Behind the hatch of a small survey boat, a frame must hold hull and deck in shape. It stands across the boat; y is measured from the centreline, z from the keels, in mm.

- Hull inside: floor at z 48.6 out to y ±89; there walls rise, leaning out to y ±94, to shelves at z 117, the roofs of the drive pockets. Sides at y ±268, z 144.
- Deck inside: flanks lean from y ±274 at z 151 to ±192 at z 302; roof at z 302.
- Hull is formed ABS, deck formed ASA; their walls stray by about 1 mm.
- Leads pass at many places within y ±165, z 150 to 245.
- Bilge water must run aft in three troughs: on the floor between the pockets, and in both keels, outboard of the pockets.
- Load: 200 N down on the middle of the roof.
- 120 a year.

The frame has to join two formed shells without fitting either exactly. I cut it flat from 4 mm ABS, which bonds well to the hull, and leave 1.5 mm along shelves, sides, flanks and roof for a fillet of adhesive. Only the foot stands directly on the floor, which sets the height.

One large opening passes the leads and leaves a closed ring. The top bar is 26 mm deep. Taken alone as a built-in beam over 358 mm, it sees 200 × 358 / 8 = 8,950 N mm, or 20 MPa on 451 mm³. That is about half of what ABS bears, and the bonded deck helps.

Over the pockets the ring narrows to 17.5 mm, where the shelf supports it through the adhesive. The lower edge stops at z 118.5, so both keel troughs stay open for water. Between the pockets the foot ends at y ±74, which leaves a gap to each wall, 14 mm wide at the floor and about 4 mm under the shelf. These gaps drain the middle trough, so no adhesive may close them at the floor. The opening's corners have 12 mm radii against cracking. The outline's two inner corners, at y ±91, z 118.5, have 3 mm: left sharp, they would be notches from which the ABS cracks. This radius still clears the shelf's edge by more than 1 mm.

CAD program (CadQuery, mm):

```python
"""Aft bulkhead, drawn flat: x here is the boat's y, and y its z, from the same datums; the thickness runs forward."""

import math
import cadquery as cq

DEPTH = 260
HULL_T, DECK_T = 3.6, 3  # mean walls as formed
SEAM_Z = 148
FLANGE_Z, GUNWALE_Z = SEAM_Z + DECK_T, SEAM_Z - HULL_T
HULL_HALF = 272
KEEL_HALF = 262
TUNNEL_Z = 45
POCKET_HALF = 52
CABIN_Z = TUNNEL_Z + DEPTH
DECK_HALF = 278
CABIN_HALF = 194
DRIVE_Y = 150
AXIS_Z = 56
NOZZLE_PAD_Y = 46
MOUNT_T = 3
PLATE_T = 5
PLATE_Z = AXIS_Z + NOZZLE_PAD_Y + MOUNT_T
SEAT_BED = 1
SLEEVE_L = 8
DRIVE_GASKET_SET = SLEEVE_L - SEAT_BED - HULL_T
POCKET_Z = PLATE_Z + PLATE_T + DRIVE_GASKET_SET
FLOOR_Z = TUNNEL_Z + HULL_T
BULKHEAD_T = 4
BULKHEAD_RIM = 26
SILL_Z = 136
NOTCH_R = 3  # at the outline's inner corners, where a sharp notch would start a crack
BOND, FILLET_GAP = 0.12, 1.5  # the foot stands on the floor; at shelves, sides and deck, a fillet of adhesive takes up what the formed walls stray


def across(half):
    """A cross-section's corners, from its port half."""
    return half + [(-y, z) for y, z in half[::-1]]


def side_y(z):
    """Half-width of the deck's leaning side."""
    return DECK_HALF - (DECK_HALF - CABIN_HALF) * (z - FLANGE_Z) / (CABIN_Z - FLANGE_Z)


def hull_y(z):
    """Half-width inside the hull's side, less the gap for the adhesive."""
    return KEEL_HALF + (HULL_HALF - KEEL_HALF) * z / GUNWALE_Z - HULL_T - FILLET_GAP


def deck_y(z):
    return side_y(z) - (DECK_T + FILLET_GAP) / math.cos(math.atan2(DECK_HALF - CABIN_HALF, CABIN_Z - FLANGE_Z))


FLOOR = FLOOR_Z + BOND
CEILING = CABIN_Z - DECK_T - FILLET_GAP
LIMBER = 14  # corners are cut off so that water runs aft
TOPSIDE = [(hull_y(GUNWALE_Z), GUNWALE_Z), (deck_y(FLANGE_Z + 16), FLANGE_Z + 16), (deck_y(CEILING - 8), CEILING - 8), (deck_y(CEILING) - 8, CEILING)]
ARCH = [(hull_y(GUNWALE_Z) - BULKHEAD_RIM, FLANGE_Z + 16), (deck_y(CEILING) - 12, CEILING - BULKHEAD_RIM)]
POCKET_TOP = POCKET_Z + HULL_T + FILLET_GAP


def bulkhead(outline, opening):
    y, z = outline[1]
    notches = cq.selectors.NearestToPointSelector((y, z, BULKHEAD_T / 2)) + cq.selectors.NearestToPointSelector((-y, z, BULKHEAD_T / 2))
    plan = (
        cq.Workplane("XY")
        .polyline(across(outline))
        .close()
        .extrude(BULKHEAD_T)
        .edges(notches)
        .fillet(NOTCH_R)  # between foot and shelves
    )
    way = cq.Workplane("XY").polyline(across(opening)).close().extrude(BULKHEAD_T).edges("|Z").fillet(12)
    return plan.cut(way)


def aft_bulkhead():
    inner = DRIVE_Y - POCKET_HALF - HULL_T
    return bulkhead([(inner - LIMBER - 6, FLOOR), (inner - 3, POCKET_TOP), (hull_y(POCKET_TOP), POCKET_TOP), *TOPSIDE], [(54, 76), (74, SILL_Z), (ARCH[0][0], SILL_Z), *ARCH])


result = aft_bulkhead()
```
